On a stair climber, a leaning column carries the passenger's chair. Two of these plates, one on each side of the column's socket, tie the socket to the pivot below it. Datum: the pivot's axis; "behind" is toward the column.

- Pivot tube: 30 mm outside, welded in.
- Socket: 45 mm square steel tube, upright, its axis 98 mm behind, from 61 to 147 mm above. The plates lie against its flanks.
- A cross beam, 60 × 30 mm, centred 17 mm behind and 71 mm above, its long side rising 40 degrees to the rear. It is bolted on from below and must come off upward and forward.
- A wall in front of the socket reaches down to 106 mm above.
- A 12 mm pedal pin, 159 mm behind and 105 mm above, turns in both plates and loads them with 1.8 kN.
- Moment from the column: 425 N m on the pair.
- 600 a year.

The moment has to pass from socket to pivot under the cross beam, so the beam's lower rear corner sets the narrowest section. I keep 36.6 mm of plate there. With 5 mm thickness, each plate sees 212,500 / (5 × 36.6² / 6) = 190 MPa, so I use S355; S235 would leave little in hand.

The plate lies in the plane of the moment and needs no folds: it is cut by laser, welded and coated. Its front edge follows the beam's underside and rear, open toward the front, so the beam can be lifted away.

Along the socket the plate runs from 52 to 126 mm above the pivot, which gives long welds on the flank. Behind the socket it continues as an arm to the pedal pin, in a 12.2 mm hole. The pivot's hole is 30.3 mm, so the tube slips in and sets the plate's place before welding. The corner below the beam is rounded to 20 mm.

The front edge stands 1 mm off the beam's underside and rear. On the beam's own outline it would leave 38 mm of plate and 177 MPa, but no gap for weld distortion, and the beam could jam or miss its seats. The inner corner at the beam's lower rear edge lies right at the narrowest section, where a crack can start from a sharp corner: it is rounded to 5 mm, which clears the beam's own 4 mm corner by the same 1 mm. The box round the column's foot has a like cut-out for the beam; I ask its designer for the same gap and radius.

CAD program (OpenSCAD, mm):

```openscad
// Spine, in side view: x runs to the rear, y up. The pivot's axis is at (616, 182), not at the origin.

$fn = 96;

THICK = 5;
SLIP = 0.3;  // play of a bar in a laser-cut hole
PIVOT = [616, 182];
LEAN = 40;
COLUMN_X = 714;
SLEEVE = 45;
SLEEVE_FRONT = COLUMN_X - SLEEVE / 2;
SLEEVE_BACK = COLUMN_X + SLEEVE / 2;
WALL_LOW = 288;
PIVOT_TUBE = [30, 22, 85];
PIVOT_EYE = 22;
PEDAL = [775, 287];
PEDAL_PIN = [12, 29];
BEAM = [633, 253];
BEAM_SIZE = [60, 30];
BEAM_GAP = 1;  // for weld distortion; the inner corner's 5 mm radius keeps it round the beam's own 4 mm corner

function polar(centre, radius, angle) = centre + radius * [cos(angle), sin(angle)];

// A point given along a slanted line and square to it.
function step(origin, angle, along, across) =
    polar(polar(origin, along, angle), across, angle + 90);

function bearing(a, b) = atan2(b[1] - a[1], b[0] - a[0]);

// A point by the beam's outline, the gap included.
function beam_corner(along, across) =
    step(BEAM, LEAN, along * (BEAM_SIZE[0] / 2 + BEAM_GAP), across * (BEAM_SIZE[1] / 2 + BEAM_GAP));

// The points of one corner's arc, between the bearings of its two sides.
function corner_arc(at, radius, back, on) =
    let (
        turn = on - back,
        half = (turn - 360 * round(turn / 360)) / 2,
        centre = polar(at, radius / abs(sin(half)), back + half),
        reach = sign(half) * (90 - abs(half)),
        n = ceil($fn * abs(reach) / 180)
    )
    [for (i = [0:n]) polar(centre, radius, back + half + 180 + reach * (1 - 2 * i / n))];

// A polygon; a third number rounds that corner.
module rounded(corners) {
    count = len(corners);
    polygon([
        for (i = [0:count - 1])
            let (
                corner = corners[i],
                at = [corner[0], corner[1]],
                back = bearing(at, corners[(i + count - 1) % count]),
                on = bearing(at, corners[(i + 1) % count])
            )
            each len(corner) > 2 ? corner_arc(at, corner[2], back, on) : [at]
    ]);
}

module hole(diameter, place) {
    translate(place) circle(d = diameter);
}

linear_extrude(THICK)
    difference() {
        rounded([
            [PIVOT[0] - PIVOT_EYE, PIVOT[1] - PIVOT_EYE, 20],
            [PIVOT[0] + 14, PIVOT[1] - PIVOT_EYE, 20],
            [690, 234, 20],
            [SLEEVE_BACK + 6, 234, 10],
            [PEDAL[0] + 14, PEDAL[1] - 10, 12],
            [PEDAL[0] + 14, PEDAL[1] + 12, 12],
            [SLEEVE_BACK - 8, 308, 6],
            [SLEEVE_FRONT, 308],
            [SLEEVE_FRONT, WALL_LOW],
            [680, WALL_LOW, 10],
            beam_corner(1, 0.5),
            [each beam_corner(1, -1), 5],
            beam_corner(-0.9, -1),
            [PIVOT[0] - PIVOT_EYE, PIVOT[1] + 14, 14]
        ]);
        hole(PIVOT_TUBE[0] + SLIP, PIVOT);
        hole(PEDAL_PIN[0] + 0.2, PEDAL);
    }
```
